Design the cross wall that props a drone's belly between two large openings, just behind the instrument bay. Measured from the wing's chord plane, it reaches from the underside of a 4 mm floor at +50 mm down to the belly shell, whose inner face lies at -190 mm on the centreline and -156 mm at 160 mm to each side; two keels stand 320 mm apart beside it. The floor offers two slots, 30.3 x 4.3 mm, centred 110 mm left and right. At touchdown a landing bag presses the belly upward with about 0.5 kN at this wall. Frames of neighbouring openings leave 16 mm fore and aft. Forty a year.

The wall is a flat plate loaded in its own plane, so 4 mm plywood cut by laser does the job and bonds well to shell and floor.

Two 30 mm tenons rise 4 mm into the floor's slots and locate it. The lower edge follows the belly with 0.1 mm for adhesive, and the sides leave 0.1 mm to each keel so that the wall slides up between them.

A full plate would be heavier than it need be. A window of 240 x 160 mm saves about 0.1 kg and leaves rims of 36 mm above, 40 mm at the sides and 44 mm below on the centreline. With its share of 370 N over the window's width, the lower rim bends to under 10 MPa, which is low for plywood. Corners of R50 keep the rims from cracking there.

CAD program (FreeCAD, mm):

```python
"""Bay wall, drawn lying flat: x runs to the right from the centreline, y up from the wing's chord plane."""

import math
import FreeCAD as App
import Part
from FreeCAD import Vector

SEAM = 0.09  # half the bond line between an upper and a lower skin
BOND = 0.1  # bond line round ribs, frames and coamings
PLAY = 0.2
BODY = ((-700, 150, 250, 60), (-560, 168, 260, 116), (-400, 183, 267, 168), (-200, 190, 270, 190), (200, 190, 270, 190), (450, 184, 252, 160), (700, 165, 205, 84), (960, 125, 135, 52))
FULL = {1: 0.45, -1: 0.8}  # back and belly: 0 is an ellipse, 1 a rectangle
PLY = 4
THICK_PLY = 6
BAY_WALL_Y = -30
DECK_Z = 52
KEEL_X = 163
TENON = 30
TENON_X = 110
Y, Z = Vector(0, 1, 0), Vector(0, 0, 1)


def fair(rows, s):
    """The rows' values at s, on smooth curves that never overshoot them and run on straight past the ends."""
    k = min(max(sum(row[0] <= s for row in rows) - 1, 0), len(rows) - 2)
    step = rows[k + 1][0] - rows[k][0]
    t = min(max((s - rows[k][0]) / step, 0), 1)
    past = s - rows[k][0] - t * step
    values = []
    for i in range(1, len(rows[0])):
        rates = [(b[i] - a[i]) / (b[0] - a[0]) for a, b in zip(rows, rows[1:])]
        slopes = [rates[0], *(2 * p * q / (p + q) if p * q > 0 else 0 for p, q in zip(rates, rates[1:])), rates[-1]]
        a, b, p, q = rows[k][i], rows[k + 1][i], slopes[k], slopes[k + 1]
        values.append((1 + 2 * t) * (1 - t) ** 2 * a + t * (1 - t) ** 2 * step * p + t * t * (3 - 2 * t) * b + t * t * (t - 1) * step * q + past * (p if past < 0 else q))
    return values


def spread(start, end, count):
    return [start + (end - start) * k / (count - 1) for k in range(count)]


def squircle(angle, full):
    """A point of the unit outline between a circle (full 0) and a square (full 1)."""
    r = math.sqrt(2 / (1 + math.sqrt(1 - full * math.sin(2 * angle) ** 2)))
    return r * math.cos(angle), r * math.sin(angle)


def hull(side, y, t):
    """The inner face of the body's shell; t runs from its left side to its right."""
    half, back, belly = fair(BODY, y)
    across, high = squircle(math.pi * (1 - t), FULL[side])
    return Vector(half * across, y, side * (SEAM + high * (back if side > 0 else belly)))


def outward(side, y, t):
    along = hull(side, y, t + 1e-4) - hull(side, y, t - 1e-4)
    normal = along.cross(hull(side, y + 0.01, t) - hull(side, y - 0.01, t))
    normal.normalize()
    return normal * side


def line_of(side, y, out=0, count=25):
    """Points of the section at y, standing out from the surface by that much."""
    points = []
    for t in spread(0, 1, count):
        normal = outward(side, y, t)
        flat = normal - Y * normal.dot(Y)
        points.append(hull(side, y, t) + flat * (out / flat.dot(flat)))
    return points


def curve(points):
    spline = Part.BSplineCurve()
    spline.interpolate(Points=points, Parameters=[float(k) for k in range(len(points))])
    return spline.toShape()


def hull_outline(y, thick, gap=BOND):
    """The outline of a frame at y, cut to its narrower face."""
    halves = [[Vector(p.x, p.z, 0) for p in line_of(side, y + math.copysign(thick / 2, y), -gap)] for side in (1, -1)]
    left, right = Vector(halves[0][0].x, 0, 0), Vector(halves[0][-1].x, 0, 0)
    for points in halves:
        points[0], points[-1] = left, right
    return Part.Face(Part.Wire([curve(points) for points in halves]))


def plate(outline, thick):
    """A flat piece, centred on its middle plane."""
    upper = outline.extrude(Z * (thick / 2))
    lower = outline.extrude(Z * (-thick / 2))
    return upper.fuse(lower).removeSplitter()


DECK_UNDER = DECK_Z - PLY / 2

width = 2 * KEEL_X - THICK_PLY - PLAY
bay = Part.makeBox(width, 300, 2 * PLY, Vector(-width / 2, DECK_UNDER - 300, -PLY))
wall = plate(hull_outline(BAY_WALL_Y, PLY), PLY).common(bay)

tenons = [Part.makeBox(TENON, 2 * PLY, PLY, Vector(x - TENON / 2, DECK_UNDER - PLY, -PLY / 2)) for x in (TENON_X, -TENON_X)]
wall = wall.fuse(tenons).removeSplitter()

window = Part.makeBox(240, 160, 2 * PLY, Vector(-120, -66 - 80, -PLY))
window = window.makeFillet(50, [e for e in window.Edges if e.BoundBox.ZLength > PLY])

result = wall.cut(window)
Part.show(result)
```
